The lower end of a drop-out fuse tube hangs on a folding joint. This fitting joins the tube to it.

Datum: the fitting's bottom end on the tube axis; x outward, y up.
- Tube: 26 mm outside, 12.7 mm bore, glued in from above and secured by a 3 mm cross pin 6 mm long. Gas and the link's tail leave through the bottom.
- Trunnion: 13 mm wide, joined by a 6 mm pin at x = −30, y = 25. Unfolded, its flat stop face, 33 mm wide, stands at x = −28, from y = −0.5 to 12. It must also be stopped after folding 60°: for this the trunnion has a second flat, 10.5 mm from the pin's axis, which faces 60° above x while the joint is unfolded.
- A sprung catch, 24 mm wide over its ears, hooks forward of that stop at about x = −22, just below y = 0, and holds 35 N.
- Load: 200 N down on the tube, 80 mm outward of the pin.
- Outdoors, with hot gas at each fault. 6,000 a year.

A socket, a fork and three stops in one small piece call for an investment casting. Brass stands the weather and the short bursts of gas, and only the holes need machining.

The body is 33 mm across and 40 mm long. The tube slides into a 26.4 mm socket, which leaves 0.2 mm all round for epoxy, and rests on a 3 mm lip with a 16 mm opening, wider than the bore.

The fork's arms are 13.6 mm apart and 25 mm over all, so the trunnion turns freely between them. The 200 N makes 16 Nm about the pin. A tab across the full 25 mm takes it against the trunnion's face, with about 630 N at the face's lower edge. The tab's lower end forms a toe, slanted by 15°, for the catch to hook behind. Above it a 7 mm spine stops the folded joint.

A small drilled tag stands on the outer side.

The part in OpenSCAD (millimetres):

```openscad
// Lower ferrule.

$fn = 96;

DOWEL_D = 3;
DOWEL_L = 6;
EDGE = 1;
TUBE_X = 43;
TUBE_D = 26;
BOND = 0.2;
FERRULE_D = 33;
LOWER_Y = 12;
LOWER_L = 40;
LIP = 3;
LIP_BORE = 16;
DOWEL_AT = 16;
TIE_HOLE = 3.5;
TAG = [19.5, 18];
TAG_D = 8.5;
TAG_W = 6;
TOGGLE = [13, 37];
TOGGLE_D = 6;
TOGGLE_R = 7;
FORK_GAP = 13.6;
FORK_W = 25;
PIN_PLAY = 0.1;
STOP_X = 15;
STOP_H = 11;
FOLD_STOP = 10.5;
SPINE_W = 7;
FLIPPER_SLANT = 15;
CATCH_X = 23;
CATCH_TOP = 7;
TOE_Y = 2.5;
eps = 0.01;

// A point of the sprung catch, given along and across its slant from its pivot at x = -43, y = -12, and returned from the fitting's datum.
function flipper(x, y) = [
    x * cos(FLIPPER_SLANT) - y * sin(FLIPPER_SLANT) - TUBE_X,
    x * sin(FLIPPER_SLANT) + y * cos(FLIPPER_SLANT) - LOWER_Y
];

// The arc that rounds corner p between its neighbours a and b.
function arc(a, p, b, r) =
    let (
        u = (a - p) / norm(a - p),
        v = (b - p) / norm(b - p),
        half = acos(u * v) / 2,
        centre = p + (u + v) / norm(u + v) * r / sin(half),
        start = p + u * r / tan(half) - centre,
        from = atan2(start.y, start.x),
        sweep = sign(cross(v, u)) * (180 - 2 * half),
        steps = ceil($fn / 4)
    )
    [for (i = [0 : steps]) centre + r * [cos(from + sweep * i / steps), sin(from + sweep * i / steps)]];

// A polygon; a corner's third number is its radius.
module outline(corners) {
    n = len(corners);
    points = [for (c = corners) [c[0], c[1]]];
    polygon([
        for (i = [0 : n - 1])
            each len(corners[i]) == 3
                ? arc(points[(i + n - 1) % n], points[i], points[(i + 1) % n], corners[i][2])
                : [points[i]]
    ]);
}

// A slot from the ferrule's axis to a point.
module slot(end, d) {
    hull()
        for (x = [0, end.x])
            translate([x, end.y]) circle(d = d);
}

FORK = [TOGGLE.x - TUBE_X, TOGGLE.y - LOWER_Y];  // the toggle pin, from the lower ferrule's mouth
TOE = flipper(CATCH_X, TOE_Y);
INSTEP = flipper(CATCH_X, CATCH_TOP + 3);
drilled = true;

spine = FORK.x + FOLD_STOP;
tab = STOP_X - TUBE_X;

module barrel() {
    rotate([-90, 0, 0])
        rotate_extrude()
            hull() {
                square([FERRULE_D / 2 - EDGE, LOWER_L]);
                for (y = [EDGE, LOWER_L - EDGE])
                    translate([FERRULE_D / 2 - EDGE, y]) circle(EDGE);
            }
}

module bore() {
    rotate([-90, 0, 0]) {
        translate([0, 0, -eps]) cylinder(d = LIP_BORE, h = LIP + 2 * eps);
        translate([0, 0, LIP]) cylinder(r = TUBE_D / 2 + BOND, h = LOWER_L - LIP + eps);
    }
}

difference() {
    union() {
        barrel();
        for (z = [FORK_GAP / 2, -FORK_W / 2])
            translate([0, 0, z])
                linear_extrude((FORK_W - FORK_GAP) / 2)
                    slot(FORK, 2 * TOGGLE_R);
        // the tab stops the unfolded joint, and the sprung catch hooks behind its toe
        linear_extrude(FORK_W, center = true)
            outline([
                [0, INSTEP.y], [0, STOP_H], [tab, STOP_H, EDGE],
                [tab, TOE.y, EDGE], TOE, [INSTEP.x, INSTEP.y, EDGE]
            ]);
        // the spine stops the folded toggle
        translate([spine, STOP_H, -SPINE_W / 2])
            cube([-spine, LOWER_L - EDGE - STOP_H, SPINE_W]);
        linear_extrude(TAG_W, center = true)
            slot(TAG, TAG_D);
    }
    translate(TAG)
        cylinder(d = TIE_HOLE, h = TAG_W + 2 * eps, center = true);
    bore();
    if (drilled) {
        translate(FORK)
            cylinder(d = TOGGLE_D + PIN_PLAY, h = FORK_W + 2 * eps, center = true);
        translate([0, LIP + DOWEL_AT, -FERRULE_D / 2 - eps])
            cylinder(d = DOWEL_D, h = DOWEL_L + eps);
    }
}
```
